- Parts two fixed bands as a piston's neck travels between them through a slot; one ramp sits at each end of the neck.
- Datum: middle of the neck (x) and middle of the barrel (height).
- Neck: 4 mm thick, end face at x 17, M2 thread at height 23.9. Along the middle, the metal between the bands reaches from height 20.4 to 28.2.
- Slot: 4.6 mm wide.
- Upper band, steel: underside at 30.3 over x 0, falling away on a 125 mm radius.
- Lower band, plastic: top of its web at 16.8 under x 0, rising on an 85 mm radius. Two ribs, 3.4 mm apart inside, stand 1.5 mm above the web.
- The lower band pushes back with about 8 N; millions of passes in grease.
- 3,000 a year.

Both bands need a smooth arc from the neck's middle to past its end, or they would kink at the metal edge. The ramp is therefore a fork: its tines lie above and below the neck and stop 0.15 mm short of x 0, where they nearly meet those of the opposite ramp. Their outer faces follow the two radii.

Acetal slides well on both steel and polyurethane, and moulding gives the arcs directly. The body is 4 mm thick, 0.3 mm clear of the slot on each side. Below, it narrows to a 3 mm keel that presses on the lower band's web between the ribs, with 0.2 mm a side.

The nose reaches 5 mm beyond the neck's end and has 0.8 mm radii, so it meets the bands without an edge. The tine tips are rounded 0.5 mm. One M2 screw through a 2.2 mm hole holds the ramp, and the fork round the neck stops it from turning.

The model, in FreeCAD:

```python
"""Band ramp."""

import math
import FreeCAD as App
import Part
from FreeCAD import Vector

M2_CLEAR = 2.2
BAND_Z = 25.8
FLEX_R = 85  # 2.3 % of strain in the polyurethane strip
BAND_ARCS = (125, 70)
WEB_Z = 22.6
STRIP_TOP = 24.1
STRIP_DIP = 5.8
BAND_RISE = 4.5
NECK_END = 17
BAND_WAY_Z = (28.2, 30.8)
STRIP_WAY = [(5.1, 14.6), (5.1, 17.2), (2.3, 20.4)]
RAMP_W, RAMP_L, RAMP_NOSE_R, RAMP_TIP_R = 4, 5, 0.8, 0.5
KEEL_W, RIB_ROOM, FORK_PLAY = 3, 0.4, 0.15  # the keel runs on the strip's web, between its ribs
RAMP_SCREW_Z = 23.9
GUIDE_PLAY = 0.03


def sag(x, radius=FLEX_R):
    """How far an arc has left its tangent after x."""
    return radius - math.sqrt(radius ** 2 - x ** 2)


def band_ramp():
    """The fork on each end of the neck that parts the two bands. Its tines reach almost to the neck's middle, so that both lie on one unbroken arc"""
    tip, nose = FORK_PLAY, NECK_END + RAMP_L
    y = -RAMP_W / 2
    upper = [Vector(x, y, BAND_Z + BAND_RISE - sag(x, BAND_ARCS[0]) - GUIDE_PLAY) for x in (tip, NECK_END, nose)]
    lower = [Vector(x, y, WEB_Z - STRIP_DIP + sag(x) + GUIDE_PLAY) for x in (tip, NECK_END, nose)]
    over, under = BAND_WAY_Z[0] + FORK_PLAY, STRIP_WAY[-1][1] - FORK_PLAY
    slot = Part.makePolygon([
        lower[0],
        Vector(tip, y, under),
        Vector(NECK_END, y, under),
        Vector(NECK_END, y, over),
        Vector(tip, y, over),
        upper[0],
    ])
    side = Part.Wire([
        Part.Arc(*upper).toShape(),
        Part.LineSegment(upper[-1], lower[-1]).toShape(),
        Part.Arc(*lower).toShape(),
        *slot.Edges,
    ])
    ramp = Part.Face(side).extrude(Vector(0, RAMP_W, 0))
    for x, radius in ((nose, RAMP_NOSE_R), (tip, RAMP_TIP_R)):
        # The edges across the ramp have their centres at y = 0
        corners = [e for e in ramp.Edges
                   if abs(e.CenterOfMass.x - x) < 1e-4 and abs(e.CenterOfMass.y) < 1e-4]
        ramp = ramp.makeFillet(radius, corners)
    # Room for the strip's ribs on both sides of the keel
    ribs = [(x, STRIP_TOP - STRIP_DIP + sag(x) + RIB_ROOM) for x in (NECK_END, nose)]
    outline = [(0, 0), (nose, 0), *ribs[::-1], (0, ribs[0][1]), (0, 0)]
    for side in (-1, 1):
        room = Part.Face(Part.makePolygon([Vector(x, side * KEEL_W / 2, z) for x, z in outline]))
        ramp = ramp.cut(room.extrude(Vector(0, side * RAMP_W, 0)))
    return ramp


screw_hole = Part.makeCylinder(M2_CLEAR / 2, RAMP_L, Vector(NECK_END, 0, RAMP_SCREW_Z), Vector(1, 0, 0))

result = band_ramp().cut(screw_hole).removeSplitter()
Part.show(result)
```
